- Closes a greased gear case and steadies the free ends of its two gear pins.
- Datum: the output gear's axis at the motor's mounting face, x toward the motor and z outward.
- The case's rim is at z 14. Its outline has a 15.4 mm radius round the line from x 0 to x 41.6 at z 2.5, and draft narrows this to 15.2 mm at the rim.
- Screw bosses for 2.2 mm screws, 5.4 mm across at z 2.5 and 5.2 mm at the rim, at (40, -16.9), (1, -16.9) and (8, 16.9).
- Pins, 2 mm, at x 17.1 and x 33.35, ending at z 14.7.
- The gear at x 17.1 tops out at z 11.7, the one at x 33.35 at z 6.8. Neither may wander along its pin.
- The output gear tops out at z 11.5, and must not creep outward.
- A fixed wall stands at z 19.3, and the edge of the floor's opening, below it, at z 18.4.
- Tooth forces of up to 18 N push the pins sideways.
- Fifty thousand a year.

The pins would lean under the tooth forces if only the case held them, so the lid is a second bearing plate as well as a cover. Moulded PA6-GF30 keeps it stiff at 2 mm, and its top at z 16 leaves room for screw heads: they are 1.8 mm high and end 0.6 mm short of the floor's edge at 18.4.

Two bosses reach down to 0.3 mm above their gears. One is short and one long, because the gears end at different heights. They limit the end play and lengthen the pins' support. Their 2.05 mm holes are blind, so no grease leaks, and they also locate the lid.

A ring with a mean radius of 8.5 mm ends 0.4 mm above the output gear and catches it if it creeps outward. The outline has a 15.2 mm radius, flush with the case's drafted rim, and the ears stand out 0.1 mm round their bosses. Moulding tolerances can add a little overhang, which touches nothing. Three ears have 2.6 mm holes for the screws.

The part in CadQuery (millimetres):

```python
"""Brush gear lid."""

import math
import cadquery as cq

WALL = 2.0  # wall of what is hidden
BIG, SMALL = 2.9, 2.2
CLEAR = {BIG: 3.3, SMALL: 2.6}
BOSS = {BIG: 6.5, SMALL: 5.4}
IDLER_STAGE, BRUSH_FAST_STAGE, BRUSH_STAGE = (0.5, 12, 21), (0.5, 21, 44), (0.6, 21, 36)
FACE = 3.0
LEVEL = (3.0, 6.5, 10.0)  # the three planes of gears over the motor's face
PIN_D = 2.0  # the gears' pins are shut in between case and lid
IDLER_SHOULDER = 0.8
BRUSH_PIN_Z = (0.7, 0.7)
BOX_RIM = 14.0
BOX_R = 15.4


def centres(stage):
    return stage[0] * (stage[1] + stage[2]) / 2


def shafts(*stages):
    """Places of the shafts along a straight train, from its output to its motor."""
    return [sum(centres(s) for s in stages[:k]) for k in range(len(stages) + 1)]


BRUSH_TRAIN = shafts(BRUSH_STAGE, BRUSH_FAST_STAGE, IDLER_STAGE)
BRUSH_EARS = [(40.0, -16.9), (1.0, -16.9), (8.0, 16.9)]


def turned(*corners, at=(0, 0)):
    """A section (r, z) revolved about the upright axis through at."""
    return (
        cq.Workplane("XZ", origin=(at[0], at[1], 0))
        .polyline(corners)
        .close()
        .revolve(360, (0, 0, 0), (0, 1, 0))
    )


def case_lid(radius, train, rim, ears, heights, pins):
    """A flat lid, which the two gear pins locate; it carries their far ends."""
    r = radius - 0.2
    plate = (
        cq.Workplane("XY", origin=(0, 0, rim))
        .center(train[-1] / 2, 0)
        .slot2D(train[-1] + 2 * r, 2 * r)
        .extrude(WALL)
    )
    lugs = cq.Workplane("XY", origin=(0, 0, rim)).pushPoints(ears).circle(BOSS[SMALL] / 2).extrude(WALL)
    holes = cq.Workplane("XY", origin=(0, 0, rim)).pushPoints(ears).circle(CLEAR[SMALL] / 2).extrude(WALL)
    body = plate.union(lugs).cut(holes)

    for x, height, start in zip(train[1:3], heights, pins):
        low = height + 0.3
        boss = (
            cq.Workplane(cq.Plane(origin=(x, 0, rim), xDir=(1, 0, 0), normal=(0, 0, -1)))
            .circle(4.4 / 2)
            .extrude(rim - low, taper=2)
        )
        # a blind hole for the pin, with a lead-in chamfer
        pin_r, lead, end = (PIN_D + 0.05) / 2, 0.3, rim + start + 0.2
        pin_hole = turned(
            (0, low), (pin_r + lead, low), (pin_r, low + lead), (pin_r, end), (0, end), at=(x, 0)
        )
        body = body.union(boss).cut(pin_hole)
    return body


BRUSH_GEAR_H = 8.7

lid = case_lid(
    BOX_R,
    BRUSH_TRAIN,
    BOX_RIM,
    BRUSH_EARS,
    (LEVEL[0] + BRUSH_GEAR_H, LEVEL[0] + FACE + IDLER_SHOULDER),
    BRUSH_PIN_Z,
)
# thrust ring of the output gear
lid = lid.union(
    turned((7.8, BOX_RIM), (9.2, BOX_RIM), (9.1, LEVEL[1] + 5.4), (7.9, LEVEL[1] + 5.4))
)

result = lid
```
